We need a carrier for two M18 x 1 proximity sensors beside an air slide, 60 a year. Take as datum the front edge of the spacer that it bolts to, and the height of the slide's guide rod.

The spacer's face is 29 mm long and 50 mm high. It has two M5 threads 12 mm behind the edge, 4 mm above and 15 mm below rod height. The sensors sit at rod height, square to the carrier, 52 and 166 mm behind the edge. Each must shift 3 mm either way to set its switch point. Their washers are 26 mm across, and the nuts and carrier must fit on 28 mm of thread, of which 10.5 mm stands inside the carrier.

Nothing supports it behind the spacer. Someone will tug a lead: allow 100 N outward on the rear sensor. The machine's pad lies 25 mm below rod height. Expect oil mist.

A flat strip does this job, so it is laser cut with all holes and slots in one pass and needs no bend. It measures 200 x 46 x 4 mm and stays 2 mm above the pad.

The tug sets the thickness. At the screws the lever is 166 - 12 = 154 mm, so the moment is 15.4 N m. Two 5.5 mm holes and an edge notch leave 31.7 mm of width there, and the stress is 15,400 / (31.7 × 4² / 6) = 182 MPa. A 3 mm strip would reach 324 MPa, close to the yield of S355.

Each sensor has a slot 18.5 mm wide with 6 mm between its end centres, which gives the 3 mm of shift each way. The 26 mm washer spans the slot's width at every setting. Beside each slot 13.75 mm of steel remains above and below.

The model, in build123d:

```python
"""Sensor bar."""

from build123d import *

FINGER_R = 1
BAR_L, BAR_H, BAR_T, BAR_NOTCH_D = 200, 46, 4, 6.6
BAR_SCREW_Y, BAR_SCREW_PITCH = 12, 19
BAR_SCREW_Z = [BAR_H / 2 - k * BAR_SCREW_PITCH for k in (1, 2)]
BAR_SENSOR_Y = (52, 166)
BAR_HOLE_D, BAR_SLOT_W = 5.5, 18.5
SENSOR_TRIM = 6  # each sensor's slot, under its washer, sets its switch point

with BuildPart() as part:
    with BuildSketch():
        RectangleRounded(BAR_L, BAR_H, FINGER_R, align=(Align.MIN, Align.CENTER))
        with Locations(*[(BAR_SCREW_Y, z) for z in BAR_SCREW_Z]):
            Circle(BAR_HOLE_D / 2, mode=Mode.SUBTRACT)
        with Locations((BAR_SCREW_Y, BAR_H / 2)):
            Circle(BAR_NOTCH_D / 2, mode=Mode.SUBTRACT)
        with Locations(*[(y, 0) for y in BAR_SENSOR_Y]):
            SlotCenterToCenter(SENSOR_TRIM, BAR_SLOT_W, mode=Mode.SUBTRACT)
    extrude(amount=BAR_T)

result = part.part
```
